We need the sheet for a 32 mm long rotor core. At 20,000 motors a year and 0.5 mm sheet, that is 1.28 million.

Datum: the shaft axis and the middle of its key. The seat is 30 mm; the key is 8 mm wide and its top stands 18 mm above the axis. Ten magnets a row are glued to the outside. Each is an arc with a 38 mm inner radius, 32° wide, on a 36° pitch. There are two rows, each 16 mm long. Without twist, the key would lie midway between two magnets; one row is turned 1.5° one way, the other 1.5° the other way. The core has to place the magnets during gluing.

Peak torque is 13.8 N m, and the air-gap field about 0.9 T. Keep the inertia low.

One sheet serves both magnet rows. Its ten pips stand 1.5° off the symmetric position about the keyway. Turn half the stack over and they move to the other side, which gives the 3° twist with a single die.

Each pip is 2.4 mm wide in a gap of 38 × 4° = 2.65 mm, so a magnet has 0.25 mm to spare between the flanks. Only its outer corners are rounded, by 0.25 mm. The same fillets at its foot would widen it there to 2.9 mm, and a sharp-edged magnet would ride on them, about 0.03 mm off the core. The foot is therefore sharp; the die may round it by 0.1 mm at most, which makes it 2.6 mm wide and still fits the gap. Each pip stands 1.2 mm high, enough to guide the magnet.

The sheet is 76 mm across, stamped from M400-50A. Its bore of 30.05 mm slides on the seat, and the 8.04 mm keyway clears the key's top by 0.3 mm.

Five 10 mm holes at 26.5 mm radius save weight, with the keyway midway between two of them. They leave 6.5 mm of iron under the magnets. Half a pole's flux there gives about 0.9 × 22.3/2/6.5 = 1.5 T.

The part in CadQuery (millimetres):

```python
"""Rotor lamination. Its pips stand off the keyway by half the skew; the rear half of the stack is turned over."""

import cadquery as cq

CORE_SEAT_D = 30
ROTOR_KEY = (8, 7, 28)
KEY_DEPTH = 4
SHEET = 0.5
POLES = 10
CORE_D = 76
SKEW = 3  # between the two rows of magnets: half a period of the cogging
CORE_HOLE = 10
CORE_HOLE_R = 26.5


def keyed_bore(diameter, key, play):
    """A bore with its DIN 6885 keyway."""
    top = diameter / 2 - KEY_DEPTH + key[1] + 0.3
    keyway = (
        cq.Workplane("XY")
        .center(0, top / 2)
        .rect(key[0] + play, top)
        .extrude(SHEET)
        .edges("|Z")
        .fillet(0.4)
    )
    return cq.Workplane("XY").circle(diameter / 2).extrude(SHEET).union(keyway)


# pips that space the magnets
pips = (
    cq.Workplane("XY")
    .polarArray(CORE_D / 2, 180 / POLES + SKEW / 2, 360, POLES)
    .rect(2.4, 2.4)
    .extrude(SHEET)
)

lamination = (
    cq.Workplane("XY")
    .circle(CORE_D / 2)
    .extrude(SHEET)
    .union(pips)
    # only the outer corners: fillets at the feet would lift the magnets off the core
    .edges("|Z")
    .filter(lambda corner: corner.Center().Length > CORE_D / 2 + 0.1)
    .fillet(0.25)
    .cut(keyed_bore(CORE_SEAT_D + 0.05, ROTOR_KEY, 0.04))
)

holes = (
    cq.Workplane("XY")
    .polarArray(CORE_HOLE_R, 270, 360, POLES // 2)
    .circle(CORE_HOLE / 2)
    .extrude(SHEET)
)

result = lamination.cut(holes)
```
